Fingers turn an M3 thumbscrew by this part, and it also keeps the screw from falling out of its ferrule. We need 50,000 a year, in a colour that marks it as the thing to undo.

Datum: the ferrule's top face.
- **Ferrule:** a rim 8.9 mm across and 0.8 mm thick, then a barrel 7.6 mm across down to a base at -7.8 mm.
- **Screw:** a knurled flange 8.88 mm across and 2.2 mm thick, with a boss on top, 6.6 mm across and 0.8 mm high. The flange's underside is at +5 mm when released and at 0 when tight.
- **Lid:** at +11.5 mm.

A spring pushes the screw up with 1.3 N; your part must stop it at +5 mm. When tight, only the screw may press on the ferrule. Finger torque stays below 0.5 N m. The knob goes on after the screw is in the ferrule.

The knob has to pass over the ferrule's rim and then never come off. So its lower end starts as a thin open skirt and is rolled in once fitted. The lip is 0.5 mm thick, narrows to 8 mm and catches 0.45 mm under the rim. This needs ductile metal: aluminium 6061-T4, turned from bar and anodised blue.

Inside, a seat of 8.8 mm grips the flange's knurl. It ends just above the flange's underside, so only the screw lands on the ferrule. Below it the bore is 9.3 mm and clears the rim by 0.2 mm all round. When tight, the lip is still 1.5 mm above the ferrule's base.

The roof is 0.8 mm thick with a 7 mm hole, so the screw's boss ends flush and its head can be reached.

For the fingers, the outside is 11.5 mm across with 36 straight grooves. The knob is 9.3 mm high, and its top is at +8 mm when released, under the lid.

CAD program (CadQuery, mm):

```python
"""Knob. z = 0 is the underside of the rolled lip."""

import cadquery as cq

FERRULE_H, TRAVEL = 9, 5
RIM_H = 0.8
KNOB_D, KNOB_HOLE, KNOB_EDGE = 11.5, 7, 0.3
KNOB_TOP_T, KNOB_SEAT, KNOB_BORE, LIP_BORE = 0.8, 8.8, 9.3, 8
LIP_T, SKIRT_H = 0.5, 1.2
SEAT_L, SEAT_LEAD = 1.8, 0.25  # both end above the flange's underside, so that only steel lands on the ferrule
SKIRT_D = KNOB_BORE + 2 * LIP_T
FLUTES, FLUTE_DEPTH = 36, 0.25
FLANGE_H = 2.2
FLANGE_Z = FERRULE_H + TRAVEL  # underside of the screw's flange, at rest; this and LIP_Z are heights above the ferrule's foot, which is FERRULE_H below its top face
LIP_Z = FERRULE_H - RIM_H - LIP_T
KNOB_H = FLANGE_Z + FLANGE_H + KNOB_TOP_T - LIP_Z


def turned(points):
    """Revolves an outline of (radius, z) about z."""
    return cq.Workplane("XZ").polyline(points).close().revolve(360, (0, 0, 0), (0, 1, 0))


r, roof = KNOB_D / 2, KNOB_H - KNOB_TOP_T
part = turned([(LIP_BORE / 2, 0), (SKIRT_D / 2, 0), (SKIRT_D / 2, SKIRT_H), (r - KNOB_EDGE, SKIRT_H), (r, SKIRT_H + KNOB_EDGE),
               (r, KNOB_H - KNOB_EDGE), (r - KNOB_EDGE, KNOB_H), (KNOB_HOLE / 2, KNOB_H), (KNOB_HOLE / 2, roof), (KNOB_SEAT / 2, roof),
               (KNOB_SEAT / 2, roof - SEAT_L), (KNOB_BORE / 2, roof - SEAT_L - SEAT_LEAD), (KNOB_BORE / 2, LIP_T), (LIP_BORE / 2, LIP_T)])
part = part.faces("<Z").edges(cq.selectors.RadiusNthSelector(-1)).fillet(LIP_T)
flutes = cq.Workplane("XY").polarArray(r, 0, 360, FLUTES).polygon(4, 2 * FLUTE_DEPTH).extrude(KNOB_H)

result = part.cut(flutes)
```
